- Job: close the front of a robot forearm's roll gearbox and hold its large shaft seal.
- Datum: front face of the gearbox's fixed flange, z = 0, forward positive.
- Flange: Ø286, 22 mm thick, with sixteen screw holes on Ø266, the first at 11.25°. M10 threads lie in line with them in the housing, whose face is at z = -22.
- These class 12.9 screws also hold the gearbox. Each pulls about 45 kN, and the ring lies under their heads.
- A Ø10 dowel at radius 133, 135°, stands 11 mm out of the flange.
- Fixed case: Ø240, to z = 42. Turning carrier: Ø210. Seal: 210 x 240 x 12.
- A turning face lies at z = 67. The necks on both sides are Ø294.
- Used grease leaves past the front of the case and needs a closable way out.
- Splashing water. 300 a year.

The ring carries the clamping force of the whole gearbox joint. Under an M10 head, 45 kN on 106 mm² is about 425 MPa. C45 bears that; a common aluminium would yield. It is turned from thick-walled tube.

The outside is Ø294, flush with both necks, and the front ends at z = 64, 3 mm short of the turning face. A bore of Ø286.1 centres the ring on the flange's rim. It stops 0.5 mm short of the housing, so the ring bears on the flange and nowhere else. That face has no groove or gasket, so it gets anaerobic sealant at assembly; without it, grease can creep out through the screw holes.

Inside, Ø242 clears the case by 1 mm, and a Ø240 seat takes the seal against a small shoulder. The screw heads sink 12 mm into Ø18 counterbores, which leave 4 mm of wall to the seal and 5 mm to the outside. An M8 grease outlet runs in radially at z = 44, midway between two screws, and a 12 mm deep hole takes the dowel.

The model, in OpenSCAD:

```openscad
// Roll ring. Its z runs forward along the roll axis; the front face of the gearbox's fixed flange, the brief's z = 0, lies at z = 394 here.

$fn = 96;
RING_FN = 360;
eps = 0.5;

LEAD = 0.8;  // lead-in chamfer of seats and spigots

// the reducer's case and flange: diameter, from, to along the joint's axis
REDUCER_4_CASE = [240, 316, 436];
REDUCER_4_FLANGE = [286, 372, 394];

NECK_R = 147;
RING_4 = [372.5, 458];

// M10 screws: their heads bear at CASE_4_HEAD
CASE_4_COUNT = 16;
CASE_4_R = 133;
CASE_4_FIRST = 11.25;
CASE_4_HEAD = 446;
CASE_4_CLEAR_D = 11;
CASE_4_BORE_D = 18;

// the pin that clocks the reducer
DOWEL_D = 10;
DOWEL_ANGLE = 135;
DOWEL_END = 406;

// a way into the gear room, tapped M8
OUTLET_D = 8;
OUTLET_PITCH = 1.25;
OUTLET_TAP = 11;
OUTLET_ANGLE = 157.5;
OUTLET_Z = 438;
OUTLET_FLOOR = 118;

SEAL_4 = [210, 240, 12];


module roll_ring() {
    bottom = RING_4[0];
    top = RING_4[1];
    flange_r = (REDUCER_4_FLANGE[0] + 0.1) / 2;
    flange_z = REDUCER_4_FLANGE[2];
    case_r = (REDUCER_4_CASE[0] + 2) / 2;
    seal_r = SEAL_4[1] / 2;
    seal_z = top - SEAL_4[2];
    lip_r = seal_r - 5;
    lip_z = seal_z - 3;
    c = LEAD;

    rotate_extrude($fn = RING_FN)
        polygon([
            // outside
            [NECK_R - c, bottom], [NECK_R, bottom + c],
            [NECK_R, top - c], [NECK_R - c, top],
            // seal seat and its lip
            [seal_r + c, top], [seal_r, top - c],
            [seal_r, seal_z],
            [lip_r + c, seal_z], [lip_r, seal_z - c],
            [lip_r, lip_z + c], [lip_r + c, lip_z],
            // room for the reducer's case and flange
            [case_r, lip_z],
            [case_r, flange_z + c], [case_r + c, flange_z],
            [flange_r, flange_z],
            [flange_r, bottom + c], [flange_r + c, bottom]
        ]);
}


module screw_holes() {
    floor_z = REDUCER_4_FLANGE[2] - eps;
    for (k = [0 : CASE_4_COUNT - 1])
        rotate([0, 0, CASE_4_FIRST + k * 360 / CASE_4_COUNT])
            translate([CASE_4_R, 0, 0]) {
                translate([0, 0, floor_z])
                    cylinder(d = CASE_4_CLEAR_D, h = RING_4[1] + eps - floor_z);
                translate([0, 0, CASE_4_HEAD])
                    cylinder(d = CASE_4_BORE_D, h = RING_4[1] + eps - CASE_4_HEAD);
            }
}


module dowel_hole() {
    floor_z = REDUCER_4_FLANGE[2] - eps;
    rotate([0, 0, DOWEL_ANGLE])
        translate([CASE_4_R, 0, floor_z])
            cylinder(d = DOWEL_D, h = DOWEL_END - floor_z);
}


module outlet() {
    rotate([0, 0, OUTLET_ANGLE])
        translate([0, 0, OUTLET_Z])
            rotate([0, 90, 0]) {
                translate([0, 0, OUTLET_FLOOR])
                    cylinder(d = OUTLET_D - OUTLET_PITCH, h = NECK_R + eps - OUTLET_FLOOR);
                translate([0, 0, NECK_R - OUTLET_TAP])
                    cylinder(d = OUTLET_D, h = OUTLET_TAP + eps);
            }
}


difference() {
    roll_ring();
    screw_holes();
    dowel_hole();
    outlet();
}
```
